Each corner of a small quadcopter needs a part that holds its motor and draws three plates together. Heights are from the top plate's upper face, on the motor's axis, in mm.

- Motor: 8.0 across, 16 long, front face at +3.8, with a 2.8 mm nose and a 1 mm shaft pointing up. It goes in by hand.
- The propeller's hub comes down to +7.0.
- The plates fill 0 to -8, with 11.3 mm holes.
- Three keys, 1.5 wide and 90° apart, reach in to radius 4.4 between -1.2 and -2.6. They take the tightening torque.
- A nut comes up from below against the plates at -8; its 11 x 1.5 thread reaches up to -8.8. Torque is 0.3 N m, at worst 0.5.
- Two 0.6 mm leads leave the motor's tail and must get out sideways between the plates.
- The motor gives off 1 W and may reach 62 °C; air should reach it.
- 1,200 a year.

At 62 °C PLA would go soft, so this is PETG. It prints head down in 0.12 mm layers for the thread, and the bore is then reamed to 7.97 for a push fit on the 8.0 mm can.

The motor enters from below and stops at a 1.6 mm lip, whose 5.2 mm opening clears the nose. The head is 12 across flats and ends at +5.4, below the hub. The sleeve runs down to -15.4, past the motor's tail, so its jaws lie along the can.

Four slots, 1.8 wide and open at the bottom, do several jobs: three take the keys, the fourth lets the leads out, and all admit air. They run on as flutes to the opening, so the air can pass the can. I don't widen the slots themselves, because the jaws between them carry the torque.

The thread is 0.6 deep and leaves only 0.9 mm of wall at its root. That is the weak spot: fingers only, no spanner.

CAD program (CadQuery, mm):

```python
"""Motor holder."""

import math

import cadquery as cq

TOP_T, MIDDLE_T, BOTTOM_T, PLATE_GAP = 1.2, 1.4, 1.4, 4
LEAD_IN = 0.3  # chamfer at every mouth
FOOT_H = 12.6  # the nut is the craft's foot, and these levels count from the floor it stands on
BOTTOM_Z = FOOT_H
MIDDLE_Z = BOTTOM_Z + BOTTOM_T + PLATE_GAP
TOP_Z = MIDDLE_Z + MIDDLE_T
DECK_Z = TOP_Z + TOP_T
HEAD_AF, HEAD_H, HEAD_CORNER_R, HEAD_EDGE_R = 12, 5.4, 2.2, 1.2
OPENING_D, LIP_T = 5.2, 1.6
THREAD_D = 11
THREAD_PITCH = 1.5
THREAD_DEPTH = 0.6
THREAD_OVER = 0.05
THREAD_START, THREAD_TURNS = 3.6, 7  # above the floor; 6.6 mm engage, and the sleeve would part before they strip
MOTOR_BORE, BORE_RELIEF_D, BORE_RELIEF_L, SLEEVE_L = 7.97, 8.2, 2.2, 15.4  # a push fit in the head; the jaws lie on the can down to its tail
SLEEVE_SLOT_W, SLEEVE_SLOT_L, SLEEVE_SLOT_ANGLE = 1.8, 14.5, 5  # ways for keys, leads and air
FLUTE_W, FLUTE_D, FLUTE_RISE = 2.4, 9, 0.5  # the slots run on as flutes to the opening
THREAD_FLAT = THREAD_PITCH / 2 - THREAD_DEPTH


def thread_turn(inner, outer, flat_at_inner):
    """One right-handed turn of the thread's section, with flanks at 45 degrees; its flat lies at the inner or the outer radius."""
    wide = THREAD_FLAT + 2 * (outer - inner)
    at_inner, at_outer = (THREAD_FLAT, wide) if flat_at_inner else (wide, THREAD_FLAT)
    helix = cq.Wire.makeHelix(THREAD_PITCH, THREAD_PITCH, inner)
    return (
        cq.Workplane("XZ")
        .polyline([(inner, -at_inner / 2), (outer, -at_outer / 2), (outer, at_outer / 2), (inner, at_inner / 2)])
        .close()
        .sweep(helix, isFrenet=True)
    )


groove = thread_turn(THREAD_D / 2 - THREAD_DEPTH, THREAD_D / 2 + THREAD_OVER, True)
root = SLEEVE_SLOT_L - SLEEVE_L
# of one width all along: the jaws carry the foot's torque up to the keys
slot = (
    cq.Workplane("XY", origin=(0, 0, -SLEEVE_L))
    .box(2 * THREAD_D, SLEEVE_SLOT_W, SLEEVE_SLOT_L, centered=(True, True, False))
    .union(
        cq.Workplane("XY", origin=(0, 0, root))
        .box(FLUTE_D, FLUTE_W, HEAD_H - LIP_T + FLUTE_RISE - root, centered=(True, True, False))
    )
)

bore_top = cq.Workplane("XY", origin=(0, 0, HEAD_H - LIP_T))
holder = (
    cq.Workplane("XY")
    .polygon(6, HEAD_AF / math.cos(math.pi / 6))
    .extrude(HEAD_H)
    .edges("|Z")
    .fillet(HEAD_CORNER_R)
    .faces(">Z")
    .edges()
    .fillet(HEAD_EDGE_R)
    .union(cq.Workplane("XY").circle(THREAD_D / 2).extrude(-SLEEVE_L))
    .cut(cq.Workplane("XY").circle(OPENING_D / 2).extrude(HEAD_H))
    .cut(bore_top.circle(MOTOR_BORE / 2).extrude(-(HEAD_H + SLEEVE_L)))
    .cut(bore_top.circle(BORE_RELIEF_D / 2).extrude(-BORE_RELIEF_L))
)
# the mouths, without the small arcs at the head's corners
holder = (
    holder.faces("<Z or >Z")
    .edges("%CIRCLE")
    .filter(lambda e: e.radius() > HEAD_CORNER_R)
    .chamfer(LEAD_IN)
)
for k in range(THREAD_TURNS):
    holder = holder.cut(groove.translate((0, 0, THREAD_START + k * THREAD_PITCH - DECK_Z)))
for angle in (SLEEVE_SLOT_ANGLE, SLEEVE_SLOT_ANGLE + 90):  # four slots: three go over the keys, and the fourth lets the leads out
    holder = holder.cut(slot.rotate((0, 0, 0), (0, 0, 1), angle))

result = holder
```
